Design the side of a quadcopter's camera cage. Two alike stand upright 28 mm apart; 6,000 a year.

Datum: the middle of the deck's top, rearward and up.

- The deck is 2 mm thick. A tongue 10 mm long, centred on 0, enters this part. The deck is cut away from there to ±12.4 mm and is solid beyond. Nothing holds the cage down except this part's grip on the deck.
- Deck screws with 5.7 mm heads, at ±21 mm, are driven from above.
- Circuit boards: stay within 4.5 mm below the datum.
- Flight camera, 25 x 25 x 15 mm with a 14 mm lens and M2 side screws, tilts from 0 to at least 40 degrees.
- A 2 mm roof slopes down rearward at 30 degrees, its top flush with this part. Its tab, 12 mm long below and bevelled 30 degrees at both ends, has its underside centred at (9.1, 29.9).
- Spacers 5 mm across, tapped M3, join the two sides.

The grip on the deck shapes the lower edge. A keel passes through the deck's cut-outs to 4 mm below the datum. It has a closed slot of 9.96 mm, a press fit on the tongue, and two hooks that reach under the solid deck and stop the cage lifting.

The plate is routed from 2 mm phenolic laminate, and left and right are identical. It is 36 mm long, which leaves 0.15 mm to the deck screws' heads and a straight path for the driver.

Three spacers sit around the camera: low in front, at the top, and behind. The camera pivots in a slot 2.2 mm wide with 5.4 mm of travel. At its front end the lens clears the top spacer up to about 46 degrees; at the rear end the camera reaches about 35.

The roof's slot is undercut at 30 degrees, so the tab goes in from the side and cannot rise. Round reliefs clear the cutter from the inside corners.

The model, in FreeCAD:

```python
"""Cage plate. x runs rearward and y up from the deck's top. The keel passes under the deck's tongue, and its two hooks under the solid deck beyond the cut-outs."""

import FreeCAD as App
import Part
from FreeCAD import Vector
from math import cos, radians, sin, tan

PLATE_T = 2
SCREW_HOLE = 3.2
TAB_PRESS = 0.04  # a tab is this much longer than its slot; the cage screws draw it home
TAB_PLAY = 0.05  # of a slot over the measured thickness of the sheet
TAB_LEAD = 0.5  # radius that leads a tab in
RELIEF = 1.8  # across the round in an inside corner; it leaves the fitting face whole
TONGUE_W, NOTCH_END = 10, 12.4
CAGE_END = 18  # fore and aft; the deck screws and their driver pass the cage plates
CAGE_R, CAGE_R_UP, NOSE_R, TOP_POST_ANGLE = 24, 20, 4, 126
LOW_POST_UP, REAR_POST_UP = 5.2, 13.9
FOOT_CORNER, TAIL_CORNER = 1, 2
KEEL_DEPTH, HOOK_END, KEEL_PLAY, KEEL_CORNER = 4, 15, 0.2, 1.2  # hooks under the deck, and stays clear of the circuit boards
KEEL_RELIEF, KEEL_RELIEF_IN = 1, 0.3  # drilled inside the slot's lower corners, so that it hardly nicks the keel
CAMERA_SLOT_W, CAMERA_FRONT, CAMERA_REAR = 2.2, Vector(-2, 18), Vector(3, 16)
ROOF_SLOPE = 30
ROOF_SETBACK = 6
ROOF_TAB_L = 12
ROOF_TAB_AT = 10
DOVETAIL = 30
DOVETAIL_LAND = 0.5
HORN_R = 0.2
CAGE_CENTRE = Vector(CAGE_R - CAGE_END, CAGE_R_UP)
SLOT_L, SLOT_H = TONGUE_W - TAB_PRESS, PLATE_T + TAB_PLAY
BEVEL_W = (PLATE_T - DOVETAIL_LAND) * tan(radians(DOVETAIL))
X_AXIS = Vector(1, 0)


def polar(radius, angle):
    return Vector(radius * cos(radians(angle)), radius * sin(radians(angle)))


def corners(shape, *places):
    """The upright edges of a plate at these places."""
    middles = [place + Vector(0, 0, PLATE_T / 2) for place in places]
    return [e for e in shape.Edges if any(e.CenterOfMass.distanceToPoint(m) < 0.01 for m in middles)]


def both_sides(*places):
    return [Vector(side * place[0], place[1]) for place in places for side in (1, -1)]


def arc(start, middle, end):
    return Part.Arc(start, middle, end).toShape()


def prism(*lines):
    """A plate within these lines, which follow one another round its outline."""
    wire = Part.Wire([edge for line in lines for edge in line.Edges])
    return Part.Face(wire).extrude(Vector(0, 0, PLATE_T))


def slot(start, end, width):
    """A round-ended slot between the centres of its ends."""
    out = (end - start).normalize() * (width / 2)
    side = Vector(-out.y, out.x)
    return prism(
        Part.makePolygon([start + side, end + side]),
        arc(end + side, end + out, end - side),
        Part.makePolygon([end - side, start - side]),
        arc(start - side, start - out, start + side),
    )


TOP_POST = CAGE_CENTRE + polar(CAGE_R - NOSE_R, TOP_POST_ANGLE)
CROSS_POSTS = (Vector(NOSE_R - CAGE_END, LOW_POST_UP), TOP_POST, Vector(CAGE_END - NOSE_R, REAR_POST_UP))
ROOF_AT = TOP_POST + polar(ROOF_SETBACK, -ROOF_SLOPE) + polar(NOSE_R - PLATE_T, 90 - ROOF_SLOPE)
ROOF_SEAT = ROOF_AT + polar(ROOF_TAB_AT, -ROOF_SLOPE)

brow, nose = CAGE_CENTRE - X_AXIS * CAGE_R, CAGE_CENTRE + polar(CAGE_R, TOP_POST_ANGLE)
crest = TOP_POST + polar(NOSE_R, 90 - ROOF_SLOPE)
tail = Vector(CAGE_END, crest.y - (CAGE_END - crest.x) * tan(radians(ROOF_SLOPE)))
heel, toe = both_sides((CAGE_END, 0))
lean = tan(radians(DOVETAIL))
mouth = (ROOF_TAB_L - TAB_PRESS) / 2 - BEVEL_W
floor = mouth + PLATE_T * lean - RELIEF / 2 / cos(radians(DOVETAIL))
roof = App.Placement(ROOF_SEAT, App.Rotation(Vector(0, 0, 1), -ROOF_SLOPE))
horns = [roof.multVec(place) for place in both_sides((mouth, PLATE_T))]

# outline, with a round-ended notch above each hook
notch = NOTCH_END - KEEL_PLAY
rear_top, front_top = both_sides((notch, 0))
rear_end, front_end = both_sides((notch - SLOT_H / 2, -SLOT_H / 2))
rear_low, front_low = both_sides((notch, -SLOT_H))
rear_hook, front_hook = both_sides((HOOK_END, -SLOT_H))
rear_keel, front_keel = both_sides((HOOK_END, -KEEL_DEPTH))
plate = prism(
    arc(brow, CAGE_CENTRE + polar(CAGE_R, (180 + TOP_POST_ANGLE) / 2), nose),
    arc(nose, TOP_POST + polar(NOSE_R, (TOP_POST_ANGLE + 90 - ROOF_SLOPE) / 2), crest),
    Part.makePolygon([crest, tail, heel, rear_top]),
    arc(rear_top, rear_end, rear_low),
    Part.makePolygon([rear_low, rear_hook, rear_keel, front_keel, front_hook, front_low]),
    arc(front_low, front_end, front_top),
    Part.makePolygon([front_top, toe, brow]),
)

# dovetail for the roof
height = PLATE_T + RELIEF
dovetail = [(-floor, 0), (floor, 0), (floor - height * lean, height), (height * lean - floor, height), (-floor, 0)]
plate = plate.cut(prism(Part.makePolygon([roof.multVec(Vector(x, y)) for x, y in dovetail])))
for side in (1, -1):
    low = roof.multVec(Vector(side * floor, 0))
    high = roof.multVec(Vector(side * (floor - 2 * PLATE_T * lean), 2 * PLATE_T))
    plate = plate.cut(slot(low, high, RELIEF))

plate = plate.makeFillet(HORN_R, corners(plate, *horns))
plate = plate.makeFillet(TAIL_CORNER, corners(plate, tail))
plate = plate.makeFillet(FOOT_CORNER, corners(plate, heel, toe))
plate = plate.makeFillet(TAB_LEAD, corners(plate, rear_hook, front_hook))
plate = plate.makeFillet(KEEL_CORNER, corners(plate, rear_keel, front_keel))

# slot for the deck's tongue
rear, front = both_sides((SLOT_L / 2, 0))
rear_round, front_round = both_sides(((SLOT_L - RELIEF) / 2, RELIEF / 2))
rear_in, front_in = both_sides((SLOT_L / 2 - RELIEF, 0))
rear_floor, front_floor = both_sides((SLOT_L / 2, -SLOT_H))
plate = plate.cut(prism(
    arc(rear, rear_round, rear_in),
    Part.makePolygon([rear_in, front_in]),
    arc(front_in, front_round, front),
    Part.makePolygon([front, front_floor, rear_floor, rear]),
))
for place in both_sides((SLOT_L / 2 - KEEL_RELIEF_IN, KEEL_RELIEF_IN - SLOT_H)):
    plate = plate.cut(Part.makeCylinder(KEEL_RELIEF / 2, PLATE_T, place))

plate = plate.cut(slot(CAMERA_REAR, CAMERA_FRONT, CAMERA_SLOT_W))
for place in CROSS_POSTS:
    plate = plate.cut(Part.makeCylinder(SCREW_HOLE / 2, PLATE_T, place))

result = plate
Part.show(result)
```
